A plastic cap covers the cable exit on the turret of a welding robot. Its lower edge stands over a cast iron sill that is left unmachined, and dust must not get in between.

Measure from the cap's open side, which faces an upright wall with a seal of its own. The cap's lower edge is 72 mm wide and reaches 16.2 mm out from there. Its two side walls are 6 mm thick, its outer wall 3 mm. Screws hold the cap so that 2.8 mm remain between edge and sill under the outer wall. The sill's casting draft lifts it slightly toward the upright wall, so that 2.5 mm remain at the open side. Within the cap a round cable opening breaks through the sill and reaches 10.2 mm out from the open side, 36 mm wide at most; it must stay free.

The cap comes off for service, and the seal should then stay where it is. Yearly need: 600.

An as-cast sill is too uneven for thin flat rubber, so I choose soft closed-cell foam, 4 mm thick. The 2.8 mm gap squeezes it by 30%, and the 2.5 mm at the open side by about 37%, which leaves enough to follow the casting's skin. An adhesive face keeps it on the sill when the cap is lifted.

The shape is a U, 72 × 16.2 mm, open toward the wall. Each strip is twice as wide as the edge that presses on it: 12 mm under the side walls and 6 mm under the outer wall. A piece stuck on slightly askew still seals. The 6 mm strip also ends just at the rim of the cable opening, 10.2 mm out, and the 48 mm between the legs clears the opening's width.

It is cut from sheet on a steel-rule die, a cheap tool for a flat outline. The outer corners have 1 mm radii and the inner ones 3 mm.

CAD program (CadQuery, mm):

```python
"""Sill gasket. It lies on the sill at z = 0; y = 0 is at the cap's open side, and -y leads out from there."""

import cadquery as cq

FOAM, FOAM_SQUEEZED = 4, 2.8  # self-adhesive foam, which is stuck on faces as cast: thickness as cut, and under the cap
PEDESTAL_FAR = 8
MOTOR_PAD_FROM = 27
CAP = 72
CAP_WALL = 6
CAP_HIGH = MOTOR_PAD_FROM - PEDESTAL_FAR - FOAM_SQUEEZED

half, leg, back, wall = CAP / 2, 2 * CAP_WALL, -CAP_HIGH, CAP_WALL

# A U whose legs run along y, from its back to their end
result = (
    cq.Workplane("XY")
    .polyline([
        (half, back), (half, 0), (half - leg, 0), (half - leg, back + wall),
        (leg - half, back + wall), (leg - half, 0), (-half, 0), (-half, back),
    ])
    .close()
    .extrude(FOAM)
    .edges("|Z").edges("not(<Y or >Y)").fillet(3)  # inner corners
    .edges("|Z").edges("<Y or >Y").fillet(1)  # back and leg ends
)
```
